Design the right-hand side of a toggle clamp's body. Heights are from the table, lengths from the arm's pivot axis, widths from the centre plane.

- **Arm:** its foot, 5.32 mm thick, turns between the two sides on a 5.2 mm rivet shank at height 8.5. The raised arm leans back over this area, so keep the top edge there at 18.5 or lower.
- **Slider:** 13.4 mm wide, running from 39 to 95 behind the pivot.
- **Cross plates:** 2.66 mm thick, at 37.8 and 96.5 behind, lowered in from above. Their ears reach from height 10.5 to 19.7.
- **Base:** top face at 2.66, with round-ended openings 15.5 × 3.2 mm, chamfered 1.3 mm below, centred 24.5 and 53.5 behind and 8.25 out.
- **Handle:** its foot strikes the top edge at height 19.7.

Loads on this side are 2.7 kN at the pivot, 2.2 kN rearward at the front cross plate and 3.4 kN of lift at the front opening. Yearly need: 100,000.

The body must be wide for the slider and narrow for the arm, so the sheet is jogged. Its middle steps from 8.25 to 4.14 mm off centre at 45°, which leaves 0.15 mm beside the arm's foot and 0.22 mm beside the slider. The inside bend radius is 4 mm, and the 5.3 mm pivot hole starts about 2.9 mm beyond the bend.

I stamp it from 2.66 mm case-hardening steel. The edge that the handle strikes becomes hard. The tabs would harden too, so they are masked against the carbon and, after the quench, annealed by induction; that leaves them soft enough to stake into the base's chamfers.

The pivot bears on the sheet with 2,700 / (5.2 × 2.66) = 195 MPa. The notches for the cross plates are 2.9 mm wide, and the front one sees 2,200 / (9.2 × 2.66) = 90 MPa. Over the jog and the pivot the top edge drops to 18.4 mm to clear the raised arm.

The model, in CadQuery:

```python
"""Right wall. X runs forward from 13.5 mm behind the arm's pivot axis, Y to the left from the centre plane, Z up from the table."""

import math
import cadquery as cq

SHEET, BEND_R = 2.66, 4  # base, walls, cross plates, arm and handle
TAB_XS, TAB_L, MORTISE_L, MORTISE_W, MORTISE_CHAMFER = (-11, -40), 14, 15.5, 3.2, 1.3  # round ends centre the tabs
RIVET_HOLE = 5.3
SIDE_PLAY = 0.15
WALL_Y, WALL_TOP, WALL_REAR = 8.25, 19.7, -89  # Y of each sheet is its middle
CHEEK_Y, CHEEK_TOP, WALL_JOG_X, WALL_JOG = 1.5 * SHEET + SIDE_PLAY, 18.4, 1.6, 45  # low over the whole jog, to clear the open arm
FRONT_PLATE_X, REAR_PLATE_X, NOTCH_W, NOTCH_Z = -24.3, -83, 2.9, 10.5
ARM_PIVOT = (13.5, 8.5)
WALL_JOG_LINE = [(WALL_JOG_X, WALL_Y), (WALL_JOG_X + (WALL_Y - CHEEK_Y) / math.tan(math.radians(WALL_JOG)), CHEEK_Y)]


def notch(x, top, floor):
    """Corners of a notch for a cross piece, in a top edge that runs toward -X."""
    a, b = x + NOTCH_W / 2, x - NOTCH_W / 2
    return [(a, top, 0), (a, floor, 0), (b, floor, 0), (b, top, 0)]


def wall_outline(tab):
    """tab: how far the tabs reach under the wall."""
    tabs = [(x + way * TAB_L / 2, z, 0) for x in sorted(TAB_XS) for way, z in ((-1, SHEET), (-1, SHEET - tab), (1, SHEET - tab), (1, SHEET))]
    return [(WALL_REAR, WALL_TOP, 2.5), (WALL_REAR, SHEET, 2.5), *tabs, (18.5, SHEET, 4), (24.8, 14.3, 1.2), (17.5, CHEEK_TOP, 5),
            (-1, CHEEK_TOP, 2), (-4, WALL_TOP, 2), *notch(FRONT_PLATE_X, WALL_TOP, NOTCH_Z), *notch(REAR_PLATE_X, WALL_TOP, NOTCH_Z)]


def outline(corners):
    """A sketch from corners (x, y, radius)."""
    points = [c[:2] for c in corners]
    sketch = cq.Sketch().polygon(points + points[:1])
    for x, y, radius in corners:
        if radius:
            sketch.reset().vertices(cq.selectors.NearestToPointSelector((x, y, 0))).fillet(radius)
    return sketch.reset()


def bent_section(jog):
    """The edge view of the jogged sheet from the bends of its middle line."""
    (x1, y1), (x2, y2) = jog
    half = SHEET / 2
    shift = half * math.tan(math.radians(WALL_JOG / 2))
    return outline([
        (-150, y1 - half, 0),
        (x1 - shift, y1 - half, BEND_R),
        (x2 - shift, y2 - half, BEND_R + SHEET),
        (150, y2 - half, 0),
        (150, y2 + half, 0),
        (x2 + shift, y2 + half, BEND_R),
        (x1 + shift, y1 + half, BEND_R + SHEET),
        (-150, y1 + half, 0),
    ])


# The left-hand side plate with its pivot hole
profile = outline(wall_outline(SHEET)).push([ARM_PIVOT]).circle(RIVET_HOLE / 2, mode="s").reset()
wall = (
    cq.Workplane("XY")
    .placeSketch(bent_section(WALL_JOG_LINE))
    .extrude(100, both=True)
    .intersect(cq.Workplane("XZ").placeSketch(profile).extrude(20, both=True))
)

# The room that each staked tab fills in the base, chamfered underneath
for x in TAB_XS:
    room = cq.Workplane("XY", origin=(x, WALL_Y, 0)).slot2D(MORTISE_L, MORTISE_W).extrude(SHEET)
    flare = (
        cq.Workplane("XY", origin=(x, WALL_Y, 0))
        .slot2D(MORTISE_L + 2 * MORTISE_CHAMFER, MORTISE_W + 2 * MORTISE_CHAMFER)
        .extrude(MORTISE_CHAMFER, taper=45)
    )
    wall = wall.union(room.union(flare))

result = wall.mirror("XZ")
```
